- Seats a robot's removable battery low in the frame and guides it in from behind.
- Datum: the front support tube's centre line, on its top face; y rearward.
- Supports: two 20 mm wide tubes at y = 0 and 160, each with M5 threads at x = ±150.
- Battery: 230 wide, 160 long, 100 high, 6 kg, on a 3 mm foam pad. It must stop at y = -16.
- Two 25 mm webbing straps pass under the tray and over the battery at y = 40 and 115.
- Room: x = ±170; y = -35 (motors) to 170 (door).
- Shocks of 3 g in any direction, 180 N.
- Inside a splash-proof body. The battery is changed daily by feel.
- 50 a year.

The battery needs a floor, a front stop and two sides, open at the back. One piece of 2 mm 5052 does it with three folds, and this alloy bends without cracking.

The front lip stands 24 mm high with its inner face at y = -16, so the battery always stops where its plug can be reached. The side guides are 24 mm high and 124 mm long. They leave 1.5 mm on each side of the battery: enough to slide it in by feel, little enough to hold it against side shocks.

The tray is 324 mm wide at its ends only, where ears reach the screws at x = ±150. Between the ears the guides are folded up out of the same sheet, with 3 mm reliefs at their ends so that the folds don't tear. The straps run beside the guides in the free space between the ears. The 6.6 mm holes give the M5 screws play on a welded frame.

Square corners on the guides and ears would cut a hand that reaches in by feel for the straps. So all outer corners of the guides, the ears and the front lip have a 5 mm radius. The blank is deburred on all edges before it is folded, which also spares the webbing. The straps cross the guides' top edges clear of the rounded corners.

The part in FreeCAD (millimetres):

```python
"""Battery tray. The brief's y = 0, the front support tube's centre line, is y = 70 here."""

import math

import FreeCAD as App
import Part
from FreeCAD import Vector

SIDES = (1, -1)
clear = {3: 3.4, 4: 4.5, 5: 5.5, 6: 6.6, 8: 9.0, 10: 10.5, 16: 16.5}

sheet_t, bend_r = 2, 2
frame_mid = 70
frame_rear = 230
tray_screw_x = 150
battery_size = (230, 160, 100)
tray_x = 162
tray_y0 = 52
tray_y1 = 238
tray_lip = 24
tray_corner = 5
guide_x, guide_y, guide_relief = battery_size[0] / 2 + 1.5 + sheet_t, (88, 212), 3


def bent_section(corner, along, width, r=bend_r):
    """Sheet with a lip standing at the corner and a flat of the given width, with inside radius r."""
    def at(u, z):
        return corner + along * u + Vector(0, 0, z)

    outer_r = r + sheet_t
    outer_mid = outer_r - outer_r * math.sqrt(0.5)
    inner_mid = outer_r - r * math.sqrt(0.5)
    return Part.Face(Part.Wire([
        Part.LineSegment(at(0, tray_lip), at(0, outer_r)).toShape(),
        Part.Arc(at(0, outer_r), at(outer_mid, outer_mid), at(outer_r, 0)).toShape(),
        Part.LineSegment(at(outer_r, 0), at(width, 0)).toShape(),
        Part.LineSegment(at(width, 0), at(width, sheet_t)).toShape(),
        Part.LineSegment(at(width, sheet_t), at(outer_r, sheet_t)).toShape(),
        Part.Arc(at(outer_r, sheet_t), at(inner_mid, inner_mid), at(sheet_t, outer_r)).toShape(),
        Part.LineSegment(at(sheet_t, outer_r), at(sheet_t, tray_lip)).toShape(),
        Part.LineSegment(at(sheet_t, tray_lip), at(0, tray_lip)).toShape(),
    ]))


battery_tray_screws = [(s * tray_screw_x, y) for y in (frame_mid, frame_rear) for s in SIDES]

root, length = guide_x - sheet_t - bend_r, guide_y[1] - guide_y[0]
part = bent_section(Vector(-tray_x, tray_y0, 0), Vector(0, 1, 0), tray_y1 - tray_y0).extrude(Vector(2 * tray_x, 0, 0))
for x, y in battery_tray_screws:
    part = part.cut(Part.makeCylinder(clear[6] / 2, sheet_t, Vector(x, y, 0)))

# a guide is folded up at each side, between the ears for the screws
guides = []
for s in SIDES:
    x = root - guide_relief if s > 0 else -(root - guide_relief) - tray_x
    part = part.cut(Part.makeBox(tray_x, length + 2 * guide_relief, sheet_t, Vector(x, guide_y[0] - guide_relief, 0)))
    section = bent_section(Vector(s * guide_x, guide_y[0], 0), Vector(-s, 0, 0), guide_x)
    guides.append(section.extrude(Vector(0, length, 0)))
part = part.multiFuse(guides).removeSplitter()

# hands reach in by feel: the outer corners of ears, lip and guides are rounded, and the blank is deburred before folding
outer = [
    e for e in part.Edges
    if abs(e.Length - sheet_t) < 0.001
    and (abs(e.CenterOfMass.x) > tray_x - 0.001 or e.CenterOfMass.z > tray_lip - 0.001)
]
part = part.makeFillet(tray_corner, outer)

result = part
Part.show(result)
```
